Design the right-hand elevator of a 2 m drone. Dimensions are in mm from the hinge axis (x aft) and the aircraft's centre line (y). The fixed tailplane ends in an upright face 0.8 ahead of the axis, about 11 thick at y 60 and 10 at y 230, and runs out at y 279. Inboard, a fixed root reaches y 60. Two pinned hinges sit on the axis at y 105 and 225; their leaves are 12 long, 11 wide and 1 thick, with a 3 mm knuckle. A 3 mm square bar drives the surface: it lies on the axis out to y 76 and then bends aft for 22. The elevator swings 20° up and down, and a stalled servo puts 0.17 N·m into it. It flies at up to 28 m/s and gets knocked in transport. The works mould opens in a straight line. 600 a year.

The surface must be light, since its mass hangs behind the hinge and far behind the balance point. I mould it in foam. It runs from y 61.5, which leaves 1.5 mm to the fixed root, to y 280, and its trailing edge lies 53 to 37 mm behind the axis. The trailing edge is 3 mm thick, so that the foam there survives knocks.

The nose is a 2 mm land on the axis, with a 19° bevel above and below. At full throw the bevel's outer corner swings forward past the axis, but still clears the tailplane by about 0.4 mm.

Hinges and bar go in from below. All their pockets open downwards, so a straight-opening mould forms them, and those for the hinges' leaves have 1.5° of draft. The knuckles' grooves, 1.3 mm deeper, and the bar's bed have straight walls. The bar's bed reaches 23 mm aft, nearly half the chord, which spreads the servo's torque along the foam.

The model, in CadQuery:

```python
"""Right elevator, where it sits in the aircraft: x aft from the nose, y to the right from the centre line, z up from the belly.
The hinge axis lies at x = 1204, z = 105."""

import math
import cadquery as cq

DRAFT = 1.5  # of the pockets for the hinges' leaves
EDGE = 3  # thickness of the trailing edges
FAR = 300  # reaches through anything that it cuts
TAIL_Z = 105
ELEVATOR_X = 1204
CUFF = [(20, 1086, 1259, 18), (60, 1093, 1259, 17)]  # the thicker root of the tailplane
TAILPLANE = [(50, 1093, 1257, 14.5), (150, 1126, 1253, 12.5), (230, 1152, 1248, 10.5), (258, 1163, 1246, 9.5), (272, 1178, 1244, 8.5),
             (278, 1196, 1243, 7), (280, 1216, 1241, 5)]
CUFF_Y = CUFF[1][0]
END_GAP = 1.5
BEVEL = 19
NOSE_LAND = 2
LEAF_L = 12
LEAF_W = 11
LEAF_T = 1
KNUCKLE_D = 3
ELEVATOR_HINGES = (-225, -105, 105, 225)
YOKE_D = 3
YOKE_HALF = 76
YOKE_LEG = 22
YOKE_BEND = 5


def blend(rows, x):
    """The row at x, on a smooth curve that passes through the rows and never overshoots them."""
    keys = [r[0] for r in rows]
    k = min(max(sum(key <= x for key in keys) - 1, 0), len(rows) - 2)
    h = keys[k + 1] - keys[k]
    t = (x - keys[k]) / h

    def slope(j, i):
        p, q = ((rows[m + 1][i] - rows[m][i]) / (keys[m + 1] - keys[m]) for m in (max(j - 1, 0), min(j, len(rows) - 2)))
        return 2 * p * q / (p + q) if p * q > 0 else 0

    return (x, *((1 + 2 * t) * (1 - t) ** 2 * rows[k][i] + t * (1 - t) ** 2 * h * slope(k, i)
                 + t * t * (3 - 2 * t) * rows[k + 1][i] + t * t * (t - 1) * h * slope(k + 1, i) for i in range(1, len(rows[0]))))


def steps(a, b, count):
    return [a + (b - a) * k / count for k in range(count + 1)]


def foil_wire(points):
    points = [cq.Vector(*p) for p in points]
    return cq.Wire.assembleEdges([
        cq.Edge.makeSpline(points, parameters=[float(k) for k in range(len(points))]),
        cq.Edge.makeLine(points[-1], points[0]),
    ])


def lofted(section, start, end, count):
    """A loft through sections that lie evenly along its surface, so that it doesn't ripple. section(s) gives the points at s."""
    fine = [start + (end - start) * (1 - math.cos(t)) / 2 for t in steps(0, math.pi, 150)]
    rows = [section(s) for s in fine]
    run = [0]
    for a, b in zip(rows, rows[1:]):
        run.append(run[-1] + sum(map(math.dist, a, b)))
    stations = [blend(list(zip(run, fine)), r)[1] for r in steps(0, run[-1], count)[1:-1]]
    return cq.Solid.makeLoft([foil_wire(section(s)) for s in (start, *stations, end)])


def foil_point(chord, thick, share, side):
    """A point (aft, up) of a NACA four-digit section with a blunt trailing edge; side: 1 above, -1 below."""
    half = 5 * thick * (0.2969 * math.sqrt(share) - 0.126 * share - 0.3516 * share ** 2 + 0.2843 * share ** 3 - 0.1036 * share ** 4)
    return chord * share, side * (half + EDGE / 2 * share ** 2)


def foil(chord, thick):
    """Points of that section, from the trailing edge over the top and back."""
    return [foil_point(chord, thick, t * t, 1 if t < 0 else -1) for t in steps(-1, 1, 16)]


def tail_section(y, nose, tail, thick):
    return [(nose + u, y, TAIL_Z + w) for u, w in foil(tail - nose, thick)]


def tailplane_skin():
    """The right half, from inside its cuff."""
    return cq.Workplane(obj=lofted(lambda y: tail_section(*blend(TAILPLANE, y)), TAILPLANE[0][0], TAILPLANE[-1][0], 30))


def hinge_pocket(y):
    """A pocket, open towards -z, on whose floor the hinge's leaf is glued."""
    length, width, depth = 2 * (LEAF_L + 1), LEAF_W + 2, 12
    spread = 2 * depth * math.tan(math.radians(DRAFT))
    leaf = (
        cq.Workplane("XY", origin=(ELEVATOR_X, y, TAIL_Z + LEAF_T / 2))
        .rect(length, width)
        .workplane(offset=-depth)
        .rect(length + spread, width + spread)
        .loft()
    )
    knuckle = (
        cq.Workplane("XY", origin=(ELEVATOR_X, y, TAIL_Z + KNUCKLE_D / 2 + 0.3))
        .rect(KNUCKLE_D + 1.2, LEAF_W + 1)
        .extrude(-KNUCKLE_D)
    )
    return leaf.union(knuckle)


def behind_hinge(start, end, bevel=BEVEL):
    """All that lies behind the bevelled nose of a control surface."""
    high = 20
    back = (high - NOSE_LAND / 2) * math.tan(math.radians(bevel))
    nose = [(0, -NOSE_LAND / 2), (back, -high), (100, -high), (100, high), (back, high), (0, NOSE_LAND / 2)]
    return cq.Workplane("XZ", origin=(ELEVATOR_X, start, TAIL_Z)).polyline(nose).close().extrude(start - end)


def yoke_bed():
    half = YOKE_D / 2
    leg = [(-2, CUFF_Y), (half, CUFF_Y), (half, YOKE_HALF - YOKE_BEND), (YOKE_BEND, YOKE_HALF - half), (YOKE_LEG + 1, YOKE_HALF - half), (YOKE_LEG + 1, YOKE_HALF + half), (-2, YOKE_HALF + half)]
    # bed for the square bar and its leg
    return cq.Workplane("XY", origin=(ELEVATOR_X, 0, TAIL_Z + half)).polyline(leg).close().extrude(-12)


def make_right_elevator():
    elevator = tailplane_skin().intersect(behind_hinge(CUFF_Y + END_GAP, FAR))
    for y in ELEVATOR_HINGES:
        if y > 0:
            elevator = elevator.cut(hinge_pocket(y))
    return elevator.cut(yoke_bed())


result = make_right_elevator()
```
